Two parallel 20 mm shafts come out of the back of an air slide, and this plate ties their ends together. Take heights from the slide's underside and sideways sizes from its centreline. The shafts are at heights 17 and 53, both on the centreline. The upper one must stay smooth, since a seal slides over its end; the lower one may be notched.

At the outer end of travel a stop screw meets the plate at height 77, 20 mm to the right as seen from behind the slide, with up to 392 N. It lands on a hard pad with a 5 mm press shank, 4 mm long. A damper rod meets the plate at the same height, 20 mm to the other side, with about 500 N on average. The plate travels 100 mm inside a cover that leaves at least 54 mm of width, between heights 2.2 and 86.5. It must not creep along the shafts. Yearly need: 300.

To stay clear of the cover, the plate is 50 mm wide and runs from height 3 to 83. It is 15 mm thick, milled from 6061 and black anodised. Both 20 mm bores are cut in one set-up, since any error in their spacing would bind the slide.

The upper shaft can't be notched, so the plate is slit 2 mm wide above it and closed by a cross M6 screw. The lower shaft is held by an M8 set screw from the side, whose cone can sit in a groove and fix the plate lengthwise. The slit is cut last, when the bores are finished.

A 5 mm hole, 4.5 mm deep, takes the hard pad. The clamp screw's thread ends short of it. On the other side the damper lands over the screw's counterbore, where the wall thins to 2.25 mm; that needs a test. Each side also has two M6 holes.

The part in build123d (millimetres):

```python
"""Rear plate."""

from build123d import *

PITCH = {4: 0.7, 5: 0.8, 6: 1, 8: 1.25, 12: 1.75}
CLEAR = {4: 4.5, 5: 5.5, 6: 6.5, 8: 9, 12: 13}
CAP_BORE = {5: 9.5, 6: 10.5}
CAP_DEPTH = 7  # counterbore for an M6 cap screw
RUN_OUT = 2  # pitches of drilled hole under a thread
MOUTH = 0.3  # chamfer at a tapped or reamed hole
EDGE = 0.4  # broken edges
CORNER = 0.5  # radius at the corners of the plate's outline
PLATE_T = 15
H_SHAFT_D, GUIDE_Z, ROD_Z = 20, 17, 53
STOP_Y, STOP_Z = 20, 77
REAR_Z0 = 3
PLATE_TOP = 83
REAR_W = 50
REAR_SIDE_Z = (31, 62)
PLATE_HOLE_L = 10
REAR_SET_D = 8
REAR_SLIT_W = 2
REAR_PINCH_Z = 73
REAR_PINCH_DEPTH = 39
PAD_HOLE_D = 5
PAD_HOLE_L = 4.5
DOWEL_D = 3
DOWEL_HOLE_L = 5.5
UP = (0, 0, 1)
AHEAD = (-1, 0, 0)
BEHIND = (1, 0, 0)
NEAR = (0, -1, 0)
ON, UNDER = (Align.CENTER, Align.CENTER, Align.MIN), (Align.CENTER, Align.CENTER, Align.MAX)
SIDES = (-1, 1)


def at(point, way=UP, across=None):
    """A place at point whose z axis looks along way."""
    return Plane(origin=point, x_dir=across, z_dir=way).location


def spots(way, points):
    """Places for holes in a face that looks along way."""
    return Locations(*[at(point, way) for point in points])


def bore(d, depth, lead=0):
    Cylinder(d / 2, depth, align=UNDER, mode=Mode.SUBTRACT)
    if lead:
        Cone(d / 2, d / 2 + lead, lead, align=UNDER, mode=Mode.SUBTRACT)


def tapped(d, depth, pitch=None, core=None, lead=MOUTH):
    pitch = pitch or PITCH[d]
    bore(d, depth, lead)
    bore(core or round(d - pitch, 1), depth + RUN_OUT * pitch)


def dowel_hole(d=DOWEL_D, depth=DOWEL_HOLE_L):
    bore(d, depth, MOUTH)
    bore(d - 0.1, depth + 0.6)


def counterbored(size, through, sink=CAP_DEPTH):
    bore(CLEAR[size], through)
    bore(CAP_BORE[size], sink)


def plate_outline(x, y, plane=Plane.XY):
    with BuildSketch(plane) as outline:
        with Locations((sum(x) / 2, sum(y) / 2)):
            RectangleRounded(x[1] - x[0], y[1] - y[0], CORNER)
    return outline.sketch


def break_edges(part, axis=Axis.Z, size=EDGE):
    faces = part.faces().sort_by(axis)
    chamfer(faces[0].outer_wire().edges() + faces[-1].outer_wire().edges(), size)


def both(width):
    return -width / 2, width / 2


def rear_plate_outline():
    return plate_outline(both(REAR_W), (REAR_Z0, PLATE_TOP), Plane.YZ)


with BuildPart() as plate:
    extrude(rear_plate_outline(), PLATE_T, dir=BEHIND)
    break_edges(plate, Axis.X)
    with spots(AHEAD, [(0, 0, GUIDE_Z), (0, 0, ROD_Z)]):
        bore(H_SHAFT_D, PLATE_T, MOUTH)
    with spots(AHEAD, [(0, STOP_Y, STOP_Z)]):
        dowel_hole(PAD_HOLE_D, PAD_HOLE_L)
    with spots(NEAR, [(PLATE_T / 2, -REAR_W / 2, REAR_PINCH_Z)]):
        tapped(6, REAR_PINCH_DEPTH)
        counterbored(6, REAR_W / 2)
    with Locations((PLATE_T / 2, 0, ROD_Z)):
        Box(PLATE_T, REAR_SLIT_W, PLATE_TOP - ROD_Z, align=ON, mode=Mode.SUBTRACT)
    with spots(NEAR, [(PLATE_T / 2, -REAR_W / 2, GUIDE_Z)]):
        bore(REAR_SET_D, REAR_W / 2, MOUTH)
    for side in SIDES:
        with spots((0, side, 0), [(PLATE_T / 2, side * REAR_W / 2, z) for z in REAR_SIDE_Z]):
            tapped(6, PLATE_HOLE_L)

result = plate.part
```
